A toy quadcopter of about 137 g needs a propeller that turns clockwise seen from above; two per craft, 400,000 a year. Let z = 0 be the hub's foot, which stands on a spacer 3.5 across. The steel shaft is 2.47 thick and ends at z 9.2; its last 5.5 has four flats, 2.0 across. An M1.4 screw with a head of 3 × 1 goes in from above and seats on the shaft's end. Each propeller should lift 0.54 N at 5,500 rpm, on no more than 8.6 mN·m. The nearest rotor axis is 153.5 mm away. A motor tower, 12.8 from the axis, reaches z 0.3. When the craft is folded, the blades of neighbouring rotors lie parallel, 28 apart. Blades will strike furniture, and owners change them at home.

Blades that strike furniture should bend and not splinter, so this is polypropylene, moulded in one piece.

I make it 135 across, which leaves 18.5 between the tips of neighbours. The blade is widest near a radius of 24, about 21.8 in plan, and stays within 13.9 of its middle line, so folded blades pass in lanes of 28. It slopes 23° there and about 8° near the tip, since the tip moves faster. It is 0.7 to 1.3 thick and passes some 6 over the motor tower.

The hub is 17.6 high, with an oval cap of 13 × 6.6 that joins the blade roots. Its bore has flats 2.06 apart, so it slips on by hand. The floor of the screw's recess lies 0.05 below the shaft's end: the screw tightens on steel and doesn't crush the hub.

Owners can still fit it wrongly. The craft's other two propellers turn the other way, look much alike and slip on the same square, and without a mark nothing would tell them apart. On a wrong rotor this one pushes down, and the craft tips over as it starts. So its cap bears a raised letter A beside the recess, 2 high and 0.2 proud. I ask the twin's designer for a B of the same size. The four arms are all one part, so I ask the upper shell's designer for the same letters, also 2 high and 0.2 proud, over the arms' pivots: A at front left and rear right, B at the other two. The letters only tell the owner; a wrong propeller still slips on.

The part in FreeCAD (millimetres):

```python
"""Propeller CW. Its z = 0 is the hub's foot; only SHAFT_TOP_Z and HUB_Z count from the craft's floor."""

import FreeCAD as App
import Part
from FreeCAD import Vector
from math import hypot, radians, tan

DRAFT = 1.0
BORE_DRAFT = 0.6  # on the hub's outside; the bore is straight
SHAFT_D = 2.47
SHAFT_TOP_Z = 47.5
SQUARE_AF, SQUARE_L, HUB_PLAY = 2, 5.5, 0.06  # the propeller slips on by hand, and the square drives it
PROP_D, HUB_Z, HUB_H, HUB_D = 135, 38.3, 17.6, 5.4
HUB_CAP = (13, 6.6)
HUB_RECESS_D = 3.8
HUB_FLOAT = 0.05
MARK_X, MARK_H = 3.7, 0.2  # the letter on the cap, between the recess and the rounded edge
BLADE_ROWS = [(0, 4, 14.3, -4, 14.3, 0, 1.3), (4, 4.2, 15.3, -5, 11.4, 0.3, 1.3), (9, 5.5, 16.2, -8.8, 8.8, 0.8, 1.1), (16, 7, 16.4, -12.8, 6.7, 1.3, 0.95),
              (24, 8, 16.1, -13.4, 6.9, 1.5, 0.88), (34, 7.4, 15.8, -11.4, 9.1, 1.3, 0.84), (46, 6.2, 15.5, -9, 11.3, 1, 0.82), (58, 5.3, 15.3, -6.8, 12.8, 0.7, 0.8),
              (69, 4.4, 15, -4.8, 13.7, 0.4, 0.8)]  # radius, y and z of the leading edge, y and z of the trailing edge, camber, thickness
LEADING_EDGE = [(0, 3.8), (6, 4.6), (14, 6.6), (24, 8), (34, 7.4), (48, 6.1), (63, 4.9)]
TRAILING_EDGE = [(63, -5.7), (48, -8.6), (34, -11.4), (21, -13.6), (15.5, -11.2), (9, -6.4), (3.5, -4.1), (0, -3.8)]


def lean(height, draft=DRAFT):
    return abs(height) * tan(radians(draft))


def spline(points, **options):
    curve = Part.BSplineCurve()
    curve.interpolate(points, **options)
    return curve


def prism(points, z, height):
    """An outline drawn straight up from z."""
    corners = [Vector(x, y, z) for x, y in points]
    return Part.Face(Part.makePolygon(corners + corners[:1])).extrude(Vector(0, 0, height))


def outside_square(across, z0, z1):
    """What lies outside a square of that width."""
    square = Part.makeBox(across, across, z1 - z0, Vector(-across / 2, -across / 2, z0))
    return Part.makeCylinder(SHAFT_D, z1 - z0, Vector(0, 0, z0)).cut(square)


def blade_sheet(upper=0.5, lower=-0.5):
    """The twisted, cambered sheet of both blades, between two shares of its thickness; lower=None takes all that lies under it."""
    sections = []
    for way, (r, y0, z0, y1, z1, camber, t) in [*[(-1, row) for row in BLADE_ROWS[:0:-1]], *[(1, row) for row in BLADE_ROWS]]:
        rise = t * hypot(1, (z0 - z1) / (y0 - y1))
        shares = [-0.2, 0.15, 0.5, 0.85, 1.2][::way]

        def line(k):
            return [Vector(way * r, way * (y1 + (y0 - y1) * s), z1 + (z0 - z1) * s + 4 * camber * s * (1 - s) + k * rise * (1.05 - 0.7 * (s - 0.5) ** 2)) for s in shares]

        top = line(upper)
        bottom = line(lower) if lower is not None else [Vector(p.x, p.y, -5) for p in top]
        curves = [spline(points, Parameters=[0.0, 1.0, 2.0, 3.0, 4.0]).toShape() for points in (top, bottom[::-1])]
        sections.append(Part.Wire([curves[0], Part.makeLine(top[-1], bottom[-1]), curves[1], Part.makeLine(bottom[0], top[0])]))
    return Part.makeLoft(sections, True, False, False, 8)


def make_propeller_ccw():
    seat = SHAFT_TOP_Z - HUB_Z

    ellipses = [Part.Wire([Part.Ellipse(Vector(0, 0, z), HUB_CAP[0] / 2 - by, HUB_CAP[1] / 2 - by).toShape()]) for z, by in ((7, -0.2), (HUB_H, 0.15))]
    cap = Part.makeLoft(ellipses, True, True)
    cap = cap.makeFillet(0.6, [e for e in cap.Edges if e.CenterOfMass.z > HUB_H - 0.01])
    cap = cap.cut(blade_sheet(0, None))

    outline = []
    for way in (1, -1):
        lead, trail = [[Vector(way * x, way * y, 0) for x, y in edge] for edge in (LEADING_EDGE, TRAILING_EDGE)]
        front, back = spline(lead), spline(trail)
        tip = spline([lead[-1], Vector(way * PROP_D / 2, way * -0.5, 0), trail[0]],
                     InitialTangent=front.toShape().tangentAt(front.LastParameter),
                     FinalTangent=back.toShape().tangentAt(back.FirstParameter))
        front.join(tip)
        front.join(back)
        outline.append(front.toShape())
    blades = Part.Face(Part.Wire(outline)).extrude(Vector(0, 0, HUB_H + 5)).common(blade_sheet())

    hub_r = (HUB_D - 0.3) / 2
    hub = Part.makeCone(hub_r, hub_r + lean(HUB_H - 1, BORE_DRAFT), HUB_H - 1)
    propeller = blades.fuse([cap, hub])

    # the bore's mouth has a lead-in
    r = (SHAFT_D + HUB_PLAY) / 2
    profile = [Vector(0, 0, seat), Vector(r, 0, seat), Vector(r, 0, 0.3), Vector(r + 0.3, 0, 0), Vector(0, 0, 0), Vector(0, 0, seat)]
    bore = Part.Face(Part.makePolygon(profile)).revolve(Vector(0, 0, 0), Vector(0, 0, 1), 360)
    bore = bore.cut(outside_square(SQUARE_AF + HUB_PLAY, seat - SQUARE_L, seat))

    floor = seat - HUB_FLOAT
    recess = Part.makeCone(HUB_RECESS_D / 2 - lean(HUB_H - floor), HUB_RECESS_D / 2, HUB_H - floor, Vector(0, 0, floor))
    return propeller.cut(bore).cut(recess)


propeller = make_propeller_ccw().mirror(Vector(0, 0, 0), Vector(0, 1, 0))

# an A, for the rotors at front left and rear right; it comes after the mirroring, to read the right way round
letter = prism([(-1, -1), (-0.65, -1), (-0.45, -0.5), (0.45, -0.5), (0.65, -1), (1, -1), (0.2, 1), (-0.2, 1)], HUB_H, MARK_H)
letter = letter.cut(prism([(-0.31, -0.15), (0.31, -0.15), (0, 0.62)], HUB_H, MARK_H))
letter.translate(Vector(MARK_X, 0, 0))

result = propeller.fuse(letter).removeSplitter()
Part.show(result)
```
